- Keeps the window of an underwater camera in its housing.
- The housing has an M65 × 1 thread from its front face, 8.5 mm deep with its relief.
- The window's shoulder lies 6 mm below that face. Its 52 mm nose comes up through this part to 0.5 mm below the face.
- At depth the water presses the window inward, away from this part. It holds only against warm air inside and handling on deck.
- It must not stand proud of the housing, and must come out for service.
- Sea water, in an aluminium housing; 50 a year.

Since the water does the clamping at depth, a plain threaded ring is enough. It is turned from 6061 tube, like metal to like, so the thread has no galvanic pair.

It is 6 mm thick, so it lands on the window's shoulder just as it comes flush with the housing. The 52.4 bore clears the nose by 0.2 all round, so the metal never pinches the acrylic sideways. Both ends of the thread are chamfered 0.5 to start cleanly.

A flush ring offers no hold for a wrench. Four blind holes, 2 mm across and 3 deep, take a pin spanner. They lie on a 58.5 circle, midway between bore and thread, so about 2 mm of metal is left on either side. They do not go through, so the pins cannot scratch the window's shoulder.

CAD program (FreeCAD, mm):

```python
"""Camera bezel."""

import math
import FreeCAD as App
import Part
from FreeCAD import Vector

lead = 0.5  # lead-in chamfer
camera_face_d = 52
camera_m = 65
bezel_t = 6
key_hole = (2, 3)
corner_angles = (45, 135, 225, 315)


def rod(d, z0, z1):
    return Part.makeCylinder(d / 2, z1 - z0, Vector(0, 0, z0))


def polar(r, angle, z=0):
    return Vector(r * math.cos(math.radians(angle)), r * math.sin(math.radians(angle)), z)


def drilled(places, d, depth):
    """Holes that start at the places and run along -z."""
    return [rod(d, -depth, 0).translated(place) for place in places]


def rims(shape, *circles):
    """The circular edges about z that have these diameters and heights."""
    return [e for e in shape.Edges if isinstance(e.Curve, Part.Circle)
            and any(abs(2 * e.Curve.Radius - d) < 1e-3 and (e.Curve.Center - Vector(0, 0, z)).Length < 1e-3
                    for d, z in circles)]


def key_holes(m, face_d):
    return [polar((m + face_d) / 4, a) for a in corner_angles]


m = camera_m
face_d = camera_face_d

p = rod(m, -bezel_t, 0).cut(rod(face_d + 0.4, -bezel_t, 0))
p = p.makeChamfer(lead, rims(p, (m, -bezel_t), (m, 0)))
p = p.cut(drilled(key_holes(m, face_d), *key_hole))

result = p
Part.show(result)
```
